- Guards the two left propellers of a quadcopter and guides their air.
- Datum: ground under the middle of the machine; x left, y rearward, z up.
- Propellers: 76.2 mm, axes at (65, ±46.5), blades' middle at z = 23 to 26.5. Tip gap under 2 mm.
- A brace carries it, top at z = 4, underside at 0.5: a 6.5 mm bar at (77, 0), and toes tapering from 9.5 mm at the axes to round 6.5 mm tips at (100.4, ±71.8). An M2 screw rises 6 mm above it at each place. The duct must keep the toes off the ground.
- Lid: top at z = 32.5, M3 screw at (10, 64), 0.5 N m.
- Camera plate: outer face x = 12, M2 screw along x at y = -55.5, z = 35.5.
- Battery: 34 mm wide and 75 mm long, centred on x = 0, from z = 35.5, reaching y = 49.
- Limits: x 130, y ±110, z 45.
- 10 N hand push; knocks against walls.
- 400 a year.

At 400 a year a mould this large would not pay, so I print both rings, their posts and fixings as one piece in PA12 powder.

The throat is 79 mm across, for a 1.4 mm tip gap, and straight from z = 23 to 27. Above it a bell mouth opens to z = 39. Walls are 1.1 mm, thinning to 0.9 mm at a curled rim, which stiffens the ring. The curl is partly filled on the outboard side, where walls hit. The rear rim is flat at x = 17.5, clear of the battery.

The corner posts are 6 mm thick. Their 11 mm feet cup the brace's toes with 0.3 mm of play and stand on the ground. Pilots of 1.6 mm take thread-forming screws. Drawn at that size, some could print at up to 1.9 mm, where an M2 thread hardly bites, so they are drawn at 1.3 mm, and after printing drilled to 1.6 mm.

The M3 screw clamps with about 830 N, which would make nylon creep. Ear and boss therefore have bores for metal sleeves, printed slightly small and reamed for the press fit. At 4.9 and 3.4 mm they would leave the reamer only 0.05 mm, while powder printing strays by up to about 0.3 mm, so some would come out too wide to grip their sleeves. The bores are therefore drawn at 4.6 and 3.1 mm, and even the widest print leaves the reamer 0.05 mm.

The part in build123d (millimetres):

```python
"""Left duct. Two rings in one print, on three posts, with an ear to the tail and a boss to the cage."""

from math import acos, atan2, cos, degrees, hypot, radians, sin
from build123d import *

ROTOR_X, ROTOR_Y = 65, 46.5
ARM_LENGTH = hypot(ROTOR_X, ROTOR_Y)
ARM_ANGLE = degrees(atan2(ROTOR_Y, ROTOR_X))
TOP_T = 2
CAGE_T = 2
ARM_T, BRACE_T = 6, 3.5  # the machine's arms, and the brace that carries this duct
BAY_H = 22
BRACE_Z, ARM_Z = 0.5, 2.5
LAP_Z = BRACE_Z + BRACE_T  # the braces are let into the ends of the arms, and carry the ducts
BAY_Z = ARM_Z + ARM_T  # the body's floor and the motor seats
TOP_Z = BAY_Z + BAY_H
PAD_Z = TOP_Z + TOP_T
HORN_AT = 13
BRACE_X, BRACE_W = 77, 6.5
POST_AT, TOE_ROOT_W, TOE_W = 43.5, 9.5, 6.5
REAR_POST = (10, 64)
CAGE_W = 20  # bay for a 20 mm micro camera, or a 19 mm one with a washer at each side
BROW = (-55.5, 35.5)
THROAT_R, LIP_R = 39.5, 50
EXIT_Z, THROAT_Z, CREST_Z = 23, 27, 39
RIM_R, RIM_END = 3, -30
THROAT_WALL, WALL = 1.1, 0.9  # the wall thins from the throat to the crest, and the rim is a curl, open below
BUMPER_T, BUMPER_SLANT, BUMPER_ARC = 2.4, 40, (-20, 110)  # the curl is filled on the side that meets walls
FLAT_X, FLAT_DROP = 17.5, 1.5  # the rear rims are flattened beside the battery
POST_D, POST_BLEND, RIB_W = 6, 0.8, 3.5
FOOT_D, FOOT_H, FOOT_EDGE = 11, 5.5, 1
FOOT_PLAY, FOOT_LEAD = 0.3, 0.4
FLARE_Z, FLARE_D = 11, 19  # trumpet at the head of the middle post
FLARE_LIP, FLARE_DISH_Z = 3, 14  # its rim and its hollow
EAR_W, EAR_T, EAR_RAMP = 7.5, 1.5, 3.5
BOSS_D, BOSS_SEAT_X, BOSS_BORE = 6.5, 20, 4.8
EAR_SLEEVE_D, BOSS_SLEEVE_D, SLEEVE_PRESS = 5, 3.5, 0.05  # metal sleeves in reamed seats carry the screws' clamping force past the nylon
SEAT_STOCK = 0.35  # on the diameter: the sleeves' seats are drawn as printed, and the reamer takes this out; printing strays by up to 0.3
PILOT_D, PILOT_DEPTH, PILOT_MOUTH = 1.3, 8, 2.4  # the pilots are drawn as printed, and then drilled to 1.6
UP = (Align.CENTER, Align.CENTER, Align.MIN)


def on_arm(along, across=0.0):
    """A place on the rear left arm, from the middle of the frame."""
    a = radians(ARM_ANGLE)
    return along * cos(a) - across * sin(a), along * sin(a) + across * cos(a)


SEAT, HORN, TOE = [on_arm(ARM_LENGTH + along) for along in (0, HORN_AT, POST_AT)]
DUCT_POSTS = [(TOE[0], -TOE[1]), (BRACE_X, 0), TOE]
CAGE_OUT = CAGE_W / 2 + CAGE_T
CREST_R = LIP_R - RIM_R


def near(sketch, *places):
    """The sketch's corners nearest to these places."""
    return [sketch.vertices().sort_by_distance((x, y, 0))[0] for x, y in places]


def upright(plane):
    """The plane that stands on this one's x axis."""
    return Plane(plane.origin, x_dir=plane.x_dir, z_dir=-plane.y_dir)


def teardrop(root, root_d, tip, tip_d):
    """Two circles on the arm's line, joined by their tangents."""
    slant = degrees(acos((root_d - tip_d) / 2 / (Vector(tip) - Vector(root)).length))
    with BuildSketch(mode=Mode.PRIVATE) as drop:
        with BuildLine():
            back = CenterArc(root, root_d / 2, ARM_ANGLE + slant, 360 - 2 * slant)
            front = CenterArc(tip, tip_d / 2, ARM_ANGLE - slant, 2 * slant)
            Line(back @ 1, front @ 0)
            Line(front @ 1, back @ 0)
        make_face()
    return drop.sketch


def toe_outline(play=0.0):
    """The taper from under the motor seat out to the corner post."""
    return teardrop(SEAT, TOE_ROOT_W + 2 * play, TOE, TOE_W + 2 * play)


def bell_mouth(at_throat, at_crest):
    """The inlet's quarter ellipse from throat to crest, at these depths under the air side."""
    return Edge.make_ellipse(CREST_R - THROAT_R - at_throat, CREST_Z - THROAT_Z - at_crest, Plane((CREST_R, THROAT_Z, 0)), 90, 180)


def ring_section():
    """Straight throat, bell mouth and curled rim, as radius and height."""
    with BuildSketch(mode=Mode.PRIVATE) as section:
        with BuildLine():
            add([bell_mouth(0, 0), bell_mouth(THROAT_WALL, WALL)])
            Polyline((THROAT_R, THROAT_Z), (THROAT_R, EXIT_Z), (THROAT_R + THROAT_WALL, EXIT_Z), (THROAT_R + THROAT_WALL, THROAT_Z))
            outer, inner = [CenterArc((CREST_R, CREST_Z - RIM_R), r, 90, RIM_END - 90) for r in (RIM_R, RIM_R - WALL)]
            TangentArc(outer @ 1, inner @ 1, tangent=outer % 1)
        make_face()
    return section.sketch


def curl_section(slant, depth):
    """What fills the curl from the middle of its wall to this depth under the rim, measured at this slant above the level."""
    with BuildSketch(mode=Mode.PRIVATE) as section:
        with Locations(Pos(CREST_R, CREST_Z - RIM_R) * Rot(0, 0, slant)):
            Circle(RIM_R - WALL / 2)
            with Locations((RIM_R - depth, 0)):
                Rectangle(depth, 2 * RIM_R, align=(Align.MIN, Align.CENTER), mode=Mode.INTERSECT)
    return section.sketch


def airway_section():
    """All that lies on the air side of the middle of the ring's wall."""
    with BuildSketch(mode=Mode.PRIVATE) as section:
        with BuildLine():
            add(bell_mouth(WALL / 2, WALL / 2))
            Polyline((THROAT_R + WALL / 2, THROAT_Z), (THROAT_R + WALL / 2, FOOT_H), (0, FOOT_H), (0, CREST_Z), (CREST_R, CREST_Z), (CREST_R, CREST_Z - WALL / 2))
        make_face()
    return section.sketch


def round_both_rotors(section, start=90, end=450):
    """The section turned about the two left rotor axes, between these angles from +x at the rear one; the two bodies end where they meet."""
    hub = Plane((*SEAT, 0), x_dir=Vector(1, 0).rotate(Axis.Z, start), z_dir=(0, 0, 1))
    with BuildPart(mode=Mode.PRIVATE) as both:
        revolve(upright(hub) * section, Axis(hub.origin, hub.z_dir), end - start)
        split(bisect_by=Plane.XZ, keep=Keep.BOTTOM)
        mirror(about=Plane.XZ)
    return both.part


def flattened_rings():
    """Both rings with their bumpers. Beside the battery the rear rim is cut back, and closed by a flat wall."""
    with BuildPart(mode=Mode.PRIVATE) as flat:
        add(round_both_rotors(curl_section(90, RIM_R + FLAT_DROP)))
        Box(FLAT_X + WALL, ROTOR_Y + LIP_R, CREST_Z, align=(Align.MIN, Align.MIN, Align.MIN), mode=Mode.INTERSECT)
    with BuildPart(mode=Mode.PRIVATE) as rings:
        add(round_both_rotors(ring_section()))
        add(round_both_rotors(curl_section(BUMPER_SLANT, BUMPER_T), *BUMPER_ARC))
        add(flat.part)
        Box(FLAT_X, ROTOR_Y + LIP_R, CREST_Z + WALL, align=(Align.MIN, Align.MIN, Align.MIN), mode=Mode.SUBTRACT)
    return rings.part


post_top = CREST_Z - 0.75 * WALL
to_rotor = Vector(ROTOR_X, ROTOR_Y) - Vector(REAR_POST)
ear = Plane((*REAR_POST, PAD_Z), x_dir=to_rotor, z_dir=(0, 0, 1))
to_rim, to_throat = to_rotor.length - LIP_R, to_rotor.length - THROAT_R
toe = Plane((*TOE, 0), x_dir=(*on_arm(1), 0), z_dir=(0, 0, 1))
with BuildPart() as duct:
    # Corner post with its foot, and the rib that ties it to the throat
    with BuildSketch(upright(toe)) as post:
        Polygon((0, 0), (FOOT_D / 2, 0), (FOOT_D / 2, FOOT_H), (POST_D / 2, FOOT_H), (POST_D / 2, post_top), (0, post_top), align=None)
        fillet(near(post, (FOOT_D / 2, 0), (FOOT_D / 2, FOOT_H)), FOOT_EDGE)
        fillet(near(post, (POST_D / 2, FOOT_H)), POST_BLEND)
    revolve(axis=Axis(toe.origin, toe.z_dir))
    with BuildSketch(toe.offset(EXIT_Z)):
        Rectangle(POST_AT - THROAT_R, RIB_W, align=(Align.MAX, Align.CENTER))
    extrude(amount=post_top - EXIT_Z)
    # The foot cups the toe of the brace, and keeps it and its screw off the floor
    with BuildSketch():
        add(toe_outline(FOOT_PLAY))
    extrude(amount=LAP_Z, mode=Mode.SUBTRACT)
    for z, play in ((0, FOOT_PLAY + FOOT_LEAD), (2 * FOOT_LEAD, FOOT_PLAY)):
        with BuildSketch(Plane.XY.offset(z)):
            add(toe_outline(play))
    loft(mode=Mode.SUBTRACT)
    mirror(about=Plane.XZ)
    # Middle post, flaring into both rings
    with BuildSketch(upright(Plane((BRACE_X, 0, 0)))):
        with BuildLine():
            mouth = Vector(FLARE_D / 2, EXIT_Z + WALL)
            Polyline(mouth, mouth + (0, FLARE_LIP), mouth + (-FLARE_LIP / 2, FLARE_LIP), (0, FLARE_DISH_Z), (0, LAP_Z), (BRACE_W / 2, LAP_Z), (BRACE_W / 2, FLARE_Z))
            TangentArc((BRACE_W / 2, FLARE_Z), mouth, tangent=(0, 1))
        make_face()
    revolve(axis=Axis((BRACE_X, 0, 0), (0, 0, 1)))
    # Ear under the rear screw of the top plate
    with BuildSketch(ear):
        Circle(EAR_W / 2)
        Rectangle(to_throat, EAR_W, align=(Align.MIN, Align.CENTER))
    extrude(amount=EAR_T)
    with BuildSketch(upright(ear)):
        Polygon((EAR_RAMP, EAR_T), (to_throat, EAR_T), (to_throat, post_top - PAD_Z), (to_rim + RIM_R / 2, post_top - PAD_Z), align=None)
    extrude(amount=EAR_W / 2, both=True)
    # Boss against the camera plate, in line with its screw
    with BuildSketch(Plane.YZ.offset(CAGE_OUT)):
        with Locations(BROW):
            Circle(BOSS_D / 2)
    extrude(amount=ROTOR_X / 2 - CAGE_OUT)
    add(round_both_rotors(airway_section()), mode=Mode.SUBTRACT)
    add(flattened_rings())
    # Screw holes
    with Locations(Plane.YZ.offset(ROTOR_X / 2)):
        with Locations(BROW):
            CounterBoreHole((BOSS_SLEEVE_D - SLEEVE_PRESS - SEAT_STOCK) / 2, BOSS_BORE / 2, ROTOR_X / 2 - BOSS_SEAT_X, ROTOR_X / 2 - CAGE_OUT)
    with Locations(ear.offset(EAR_T)):
        Hole((EAR_SLEEVE_D - SLEEVE_PRESS - SEAT_STOCK) / 2, EAR_T)
    with Locations(*[Pos(x, y, LAP_Z) for x, y in DUCT_POSTS]):
        Cylinder(PILOT_D / 2, PILOT_DEPTH, align=UP, mode=Mode.SUBTRACT)
        Cone(PILOT_MOUTH / 2, 0, PILOT_MOUTH / 2, align=UP, mode=Mode.SUBTRACT)

result = duct.part
```
